Design the outer cover for the right thigh of a walking exoskeleton; ten a year, indoors, wiped clean. Measure down from the hip axis and outward from the thigh link's plate. The knee axis is at 420.

- Fixing: M3 threads in lands 8.6 outward, 25 either side of the middle: front at 242 and 330, rear at 242 and 305.
- Inside: a 32 mm tube, axis 24 outward, in a 50 mm barrel that ends at 193, or 229 with the thigh at its shortest.
- Hip end: slides under prongs 94 wide and 48 high inside.
- Knee end: a drive of 40 radius, 41 up to 5 outward, turns there, under a cover of 52 radius, tail 106 wide, that starts 28 outward. A cable loop rolls round the drive's front and must be kept in.
- Behind the knee: at 112° of bend, 25 mm must stay free for a finger. A soft 2 mm flap will be glued on there.

Ten curved shells a year don't pay for a mould, so this is printed PA12 with a 2 mm wall, painted. Printing also allows the bosses, guard and stepped end in one piece.

The shell starts 89 wide and 43.5 high, which slides under the hip prongs. The barrel stands higher, so a trough opens the outer face round it, 1 mm clear even at the shortest thigh. Alone, the cuts that clear barrel and tube would thin the trough's lower edges from 2 mm to nothing, so a 2 mm wall follows these cuts on the inside, down to the trough's underside at 25.5 outward. Four 9 mm bosses stand on the link's lands, with 11 mm under each screw head.

At the knee the front end steps down to 27 mm, under the turning cover, and keeps 9 mm from the drive, or 8 where that is 41 in radius. A curved wall 2 mm thick hangs there and holds the cable loop in. At the rear the hard edge is cut back along a slant, 26 mm from the knee cover at full bend. A recess 2 mm deep takes the flap flush; over the tube it leaves 1 mm of wall. Six slots vent the front.

CAD program (CadQuery, mm):

```python
"""Right thigh cover."""

import math
import cadquery as cq

LEFT, RIGHT = 1, -1  # a leg's hand. Leg pieces have x down the link and z outward; on the left leg +y is the rear
THIGH = 420  # hip axis to knee axis
TUBE_Z = 24  # the leg tubes' axis, outward of the thigh link's plate
KNEE_RANGE = (-2, 112)  # the straight knee lies against its stop pad, and the overrun is that pad's stroke
CLEAR = {3: 3.4, 4: 4.5, 5: 5.5, 6: 6.6}  # ISO 273 medium
WALL = 2  # printed covers
BASE_R = 40
TAIL_X = 118
FACE_Z = 69
HEAD_R = 52
KNEE_SIDE = 53
COVER_BOSS = 9
HEAD_ROOM = 6.5
SWIVEL_D, SWIVEL_L = 50, 75
SWIVEL_RELIEF = (42, 26)
THIGH_TUBE, THIGH_TUBE_SPAN, TUBE_FLAT = (31.75, 6.35), (SWIVEL_RELIEF[1], 202), 0.5  # from the drive's end face
LENGTH_PITCH = 9
LENGTH_STEPS = 4
LENGTH_TRAVEL = LENGTH_STEPS * LENGTH_PITCH
CHANNEL_FLOOR = TUBE_Z - THIGH_TUBE[0] / 2 + TUBE_FLAT
THIGH_COVER_SCREWS = [(242, 25), (242, -25), (305, 25), (330, -25)]
THIGH_COVER_GRIP = 11
THIGH_COVER = [(179, 44.5, 43.5), (215, 45, 44), (255, 45.5, 44.5), (305, 43.5, 44), (352, 41, 43.5), (392, 39.5, 43.5)]  # x, half width, top; it slides under the hip cover's prongs
THIGH_DECK, KNEE_GAP, KNEE_SEAM = 27, 9, 2.5  # at the front its end steps down under the knee cover, at even gaps from the drive and from that cover
FINGER_GAP, THIGH_NOSE_Y = 26, -19  # ISO 13854. Behind its nose the hard cover ends so far from the fully bent knee cover, and a soft flap fills the gap
FLAP, FLAP_T, FLAP_LAP, FLAP_SPAN = (42.5, 43.5, 21), 2, 5, (313, 343)  # rear wall, top, the bend between them; its span along that wall
LOOP_GUARD = (228, 268)  # the angles between which the cover's end walls the loom's rolling loop in
THIGH_COVER_Z = 3
SCOOP = [(170, 31, 0), (200, 30, 0), (321, 17.5, 9)]
SCOOP_BRIDGE = [(305, THIGH_NOSE_Y), (345, THIGH_NOSE_Y), (345, 30), (305, 30)]  # round the scoop's end the cover is solid down to its floor
THIGH_VENTS, THIGH_VENT = [253, 259, 284, 292, 300, 308], (3, 10, -32)
FLOOR = TUBE_Z + 1.5 + WALL  # the scoop's


def polar(r, angle):
    return r * math.cos(math.radians(angle)), r * math.sin(math.radians(angle))


def section(x, half, top, mid, slope):
    """The outline across X at x: half wide to either side at height mid, nearly square up to top. It leans in from mid by slope, the draft."""
    power, high = 5, top - mid
    lean = min(slope * high, 0.6 * half)
    fine = []
    for k in range(401):
        c = math.cos(k * math.pi / 400)
        rise = math.sin(k * math.pi / 400) ** (2 / power) if 0 < k < 400 else 0
        fine.append(cq.Vector(x, (half - lean * rise) * math.copysign(abs(c) ** (2 / power), c), mid + high * rise))
    run = [0]
    for a, b in zip(fine, fine[1:]):
        run.append(run[-1] + (b - a).Length)
    points = [fine[0]]
    for k in range(1, 12):
        s = run[-1] * k / 12
        i = sum(r <= s for r in run) - 1
        points.append(fine[i] + (fine[i + 1] - fine[i]) * ((s - run[i]) / (run[i + 1] - run[i])))
    points.append(fine[-1])
    ways = [cq.Vector(0, -lean, way * high).normalized() * (run[-1] / 12) for way in (1, -1)]
    arch = cq.Edge.makeSpline(points, tangents=ways, parameters=list(range(13)), scale=False)
    return cq.Wire.assembleEdges([arch, cq.Edge.makeLine(cq.Vector(x, -half, mid), cq.Vector(x, half, mid))])


def even(rows):
    """Rows at even steps, on curves that pass through the given ones and never overshoot them: a loft through uneven sections bulges."""
    steps = [math.hypot(b[0] - a[0], max(abs(v - u) for u, v in zip(a[1:], b[1:]))) for a, b in zip(rows, rows[1:])]
    rates = [[(v - u) / h for u, v in zip(a, b)] for a, b, h in zip(rows, rows[1:], steps)]
    slopes = [rates[0], *([2 * p * q / (p + q) if p * q > 0 else 0 for p, q in zip(a, b)] for a, b in zip(rates, rates[1:])), rates[-1]]
    out, count = [], min(max(round(sum(steps) / 15), 20), 40)
    for i in range(count):
        s, k = i * sum(steps) / (count - 1), 0
        while k < len(steps) - 1 and s > steps[k]:
            s, k = s - steps[k], k + 1
        t, h = s / steps[k], steps[k]
        out.append([(1 + 2 * t) * (1 - t) ** 2 * a + t * (1 - t) ** 2 * h * p + t * t * (3 - 2 * t) * b + t * t * (t - 1) * h * q
                    for a, b, p, q in zip(rows[k], rows[k + 1], slopes[k], slopes[k + 1])])
    return out


def neighbours(rows):
    return [(rows[max(k - 1, 0)], rows[min(k + 1, len(rows) - 1)]) for k in range(len(rows))]


def body(rows, wall=0.0, past=1.0, draft=1.5):
    """A smooth solid along X through rows (x, half width, top), flat at the bottom.
    With wall: the room inside, which runs past the open ends and the bottom."""
    if wall:
        rows = [(r[0], *(v - wall * math.hypot(1, (q - p) / (b[0] - a[0])) for v, p, q in zip(r[1:], a[1:], b[1:])))
                for r, (a, b) in zip(rows, neighbours(rows))]
        rows[0] = (rows[0][0] - past, *rows[0][1:])
        rows[-1] = (rows[-1][0] + past, *rows[-1][1:])
    rows = even(rows)
    mid = THIGH_COVER_Z - (1 if wall else 0)
    steep = [min(math.hypot(1, abs(b[1] - a[1]) / (b[0] - a[0])), 4) for a, b in neighbours(rows)]
    sections = [section(*r, mid, math.tan(math.radians(draft)) * s) for r, s in zip(rows, steep)]
    return cq.Workplane(obj=cq.Solid.makeLoft(sections))


def from_bent_knee(gap, y):
    """The place on the thigh, at y, that lies so far from the side of the fully bent knee cover."""
    along, across = polar(1, KNEE_RANGE[1] + 90)
    return THIGH + (KNEE_SIDE + gap - across * y) / along, y


def flap_plan(grow=0.0):
    """The flap from outside: square ends on its bend and rear wall, slanted ones on top."""
    (start, end), bend, front = FLAP_SPAN, FLAP[0] - FLAP[2] - 1, THIGH_NOSE_Y - FLAP_LAP - grow
    return [(start - grow, HEAD_R), (start - grow, bend - grow), from_bent_knee(FINGER_GAP + FLAP_LAP + grow, bend - grow), from_bent_knee(FINGER_GAP + FLAP_LAP + grow, front),
            from_bent_knee(KNEE_SEAM, front), from_bent_knee(KNEE_SEAM, bend - FLAP_LAP), (end, bend), (end, HEAD_R)]


def flap_seat(depth, grow=0.0):
    """All that lies over the flap's plan and less deep than this under its outside."""
    wall, top, r = (size - depth for size in FLAP)
    inside = (
        cq.Workplane("YZ")
        .moveTo(-HEAD_R, THIGH_COVER_Z)
        .lineTo(wall, THIGH_COVER_Z)
        .lineTo(wall, top - r)
        .tangentArcPoint((wall - r, top), relative=False)
        .lineTo(-HEAD_R, top)
        .close()
        .extrude(THIGH)
    )
    return cq.Workplane(origin=(0, 0, THIGH_COVER_Z)).polyline(flap_plan(grow)).close().extrude(FACE_Z).cut(inside)


def scoop(grow):
    def plan(flare):
        half = [(x + (grow + flare) * (r > 0), w + grow + flare) for x, w, r in SCOOP]
        corners = [*((x, -y) for x, y in half), *reversed(half)]
        return cq.Sketch().polygon([*corners, corners[0]]).vertices(">X").fillet(SCOOP[-1][2] + grow)

    bottom, top = FLOOR - grow, THIGH_COVER[0][2] + 2
    return (
        cq.Workplane(origin=(0, 0, bottom))
        .placeSketch(plan(-6), plan(0).moved(cq.Location(cq.Vector(0, 0, top - bottom))))
        .loft(ruled=True)
    )


def knee_sweep(grow):
    """Where the knee cover's head turns."""
    return cq.Workplane(origin=(THIGH, 0, THIGH_DECK - grow)).circle(HEAD_R + KNEE_SEAM + grow).extrude(FACE_Z)


def tube_room(wall=0):
    """Room for barrel and tube in the shortest thigh, with a wall round it."""
    start = (TAIL_X, 0, TUBE_Z)  # where a leg tube starts
    barrel = cq.Workplane("YZ", origin=start).circle(SWIVEL_D / 2 + 1 + wall).extrude(SWIVEL_L + LENGTH_TRAVEL + 1 + wall)
    tube = cq.Workplane("YZ", origin=start).circle(THIGH_TUBE[0] / 2 + 0.6 + wall).extrude(THIGH_TUBE_SPAN[1] + LENGTH_TRAVEL + 1 + wall)
    return barrel.union(tube)


def thigh_cover():
    # keeps a full wall where the room for barrel and tube cuts into the scoop's
    sleeve = tube_room(WALL).intersect(
        # no lower than the scoop's underside, clear of the link
        cq.Workplane(origin=(THIGH / 2, 0, FLOOR - WALL)).box(THIGH, 2 * HEAD_R, FACE_Z, centered=(True, True, False))
    )
    bridge = cq.Workplane(origin=(0, 0, FLOOR - WALL)).polyline(SCOOP_BRIDGE).close().extrude(FACE_Z)
    bosses = cq.Workplane(origin=(0, 0, CHANNEL_FLOOR)).pushPoints(THIGH_COVER_SCREWS).circle(COVER_BOSS / 2).extrude(FACE_Z)
    room = (
        body(THIGH_COVER, WALL)
        .cut(scoop(WALL))
        .cut(knee_sweep(WALL))
        .cut(flap_seat(FLAP_T + WALL, WALL))
        .cut(sleeve)
        .cut(bridge)
        .cut(bosses)
    )

    guard = (
        cq.Workplane("XZ", origin=(THIGH, 0, 0))
        .moveTo(BASE_R + KNEE_GAP, (THIGH_COVER_Z + THIGH_DECK) / 2)
        .rect(2 * WALL, THIGH_DECK - THIGH_COVER_Z)
        .revolve(LOOP_GUARD[1] - LOOP_GUARD[0], (0, 0, 0), (0, 1, 0))
        .rotate((THIGH, 0, 0), (THIGH, 0, 1), LOOP_GUARD[0])
    )
    # room for the knee drive, and for a finger behind it
    drive = cq.Workplane(origin=(THIGH, 0, 0)).circle(BASE_R + KNEE_GAP).extrude(FACE_Z, both=True)
    finger = (
        cq.Workplane()
        .polyline([from_bent_knee(FINGER_GAP, HEAD_R), from_bent_knee(FINGER_GAP, THIGH_NOSE_Y), (THIGH, THIGH_NOSE_Y), (THIGH, HEAD_R)])
        .close()
        .extrude(FACE_Z)
    )
    vents = (
        cq.Workplane(origin=(0, 0, FLOOR + 2))
        .pushPoints([(x, THIGH_VENT[2]) for x in THIGH_VENTS])
        .slot2D(THIGH_VENT[1], THIGH_VENT[0], 90)
        .extrude(FACE_Z)
    )
    return (
        body(THIGH_COVER)
        .cut(room)
        .cut(scoop(0))
        .cut(knee_sweep(0))
        .cut(flap_seat(FLAP_T))
        .union(guard)
        .cut(tube_room())
        .cut(drive)
        .cut(finger)
        .cut(vents)
        .copyWorkplane(cq.Workplane(origin=(0, 0, FACE_Z)))
        .pushPoints(THIGH_COVER_SCREWS)
        .cboreHole(CLEAR[3], HEAD_ROOM, FACE_Z - CHANNEL_FLOOR - THIGH_COVER_GRIP, FACE_Z - CHANNEL_FLOOR)
    )


part = thigh_cover()
hand = RIGHT

result = part if hand == LEFT else part.mirror("XZ")
```
